When a delivery cart is lifted, its sprung gearbox drops along two upright guide rods. A soft stop at the foot of each rod must catch it.

- Rod: ground steel, 11.96 mm in diameter.
- The rod stands on a steel flange that reaches 12 mm to either side of its centre.
- The gearbox lug slides on the rod. Its underside is 18 mm above the flange when the cart stands on its wheels, and its bore has a 15 mm mouth.
- The drop must end after 13 mm.
- Load per rod, from spring and weight: about 80 N.
- The stop must stay at the foot of the rod when the lug rises again, and must be easy to replace.
- Four per cart, 800 a year.

The 18 mm gap less 13 mm of drop leaves 5 mm, so the stop is a flat ring cut from 5 mm natural rubber sheet. Laser cutting needs no mould, and a worn ring costs next to nothing to replace.

The bore is 11.6 mm, 0.36 mm smaller than the rod. The ring stretches by 3% and grips, so it stays down without glue or a groove, and can still be pushed off by hand once the rod's lower end is free.

Its outside is 20 mm. That covers the 15 mm mouth of the lug's bore and leaves a contact band of 137 mm². At 80 N the pressure there is 0.6 MPa, which rubber of this thickness bears with little squeeze. The ring also stays 2 mm inside the flange's edges, so it is supported all round.

The part in CadQuery (millimetres):

```python
"""Droop ring."""

import cadquery as cq

DROOP_RING = (20, 11.6, 5)  # grips its rod


def ring(outside, bore, height):
    return cq.Workplane("XY").circle(outside / 2).circle(bore / 2).extrude(height)


result = ring(*DROOP_RING)
```
